A side rack made of bent aluminium tubes has to be bolted to a cabinet. This part joins the upper tube ends to the cabinet's fixing points. Datum: the rack's centre line and the tubes' top surface.

- Tubes: nine, each 50 mm wide and 20 mm high with 2 mm walls, side by side, with a 3 mm rim plate at each edge. All are welded to this part.
- Cabinet: two M8 threads in metal bosses, flush with its side, 125 mm either side of centre and 57 mm down. The screws go in from the rack's side.
- Cable: 6 mm diameter, from the cabinet into the middle tube, with its centre 12 mm down, in a grommet for a 12 mm hole.
- Load: about 200 N of pull across the two screws when someone pushes the screen on the rack.
- Indoors; 20 a year.

The bolts cannot sit behind the tubes, because no key would reach them. The plate therefore hangs below the tube ends: it is 77 mm high, and the two 9 mm bolt holes lie 37 mm under the tubes.

It is laser-cut from 6 mm 6061-T6, which welds to the aluminium tubes, and is powder-coated with the finished shell. A width of 456 mm covers the nine tubes and both rim plates, so every tube end is closed and welded.

A pull of 200 N at 37 mm bends the plate with 7.4 Nm. If only 80 mm of width works at each bolt, the section modulus is 160 × 6²/6 = 960 mm³ and the stress about 8 MPa, low enough for metal softened by welding.

The 12 mm cable hole falls inside the middle tube's 16 mm high opening.

The model, in CadQuery:

```python
"""Upper end plate, drawn at its place on the cabinet: x runs along the cabinet's side, y is the height above the floor, and z points from the cabinet to the tubes.
The rack's centre line is at x = 225, and the tubes' top surface at y = 872."""

import cadquery as cq

SIDE_RAIL = 815
RACK_BOLT_Y = (100, 350)
SKIN_HALF = 350
CONSOLE_LEAD_Z = 860
RACK_Y = 225
RACK_X = (SKIN_HALF + 6, 1110)
RACK_Z = (45, 872)
RIB = (50, 20, 2, 3)
RIB_COUNT = 9
RIM_THICK = 3
GROMMETS = {"Rack grommet": (12, 6.4, 6)}  # hole, bore, length

RACK_HALF = RIB[0] * RIB_COUNT / 2
END_PLATES = {"upper": (SIDE_RAIL - 20, RACK_Z[1], SIDE_RAIL)}


def make_upper_end_plate():
    low, high, rail = END_PLATES["upper"]
    half = RACK_HALF + RIM_THICK
    thick = RACK_X[0] - SKIN_HALF
    return (
        cq.Workplane("XY")
        .center(RACK_Y, (low + high) / 2)
        .rect(2 * half, high - low)
        .extrude(thick)
        .edges("|Z")
        .fillet(2)
        .faces(">Z")
        .workplane(origin=(0, 0, thick))
        .pushPoints([(x, rail) for x in RACK_BOLT_Y])
        .hole(9)
        .pushPoints([(RACK_Y, CONSOLE_LEAD_Z)])
        .hole(GROMMETS["Rack grommet"][0])
    )


result = make_upper_end_plate()
```
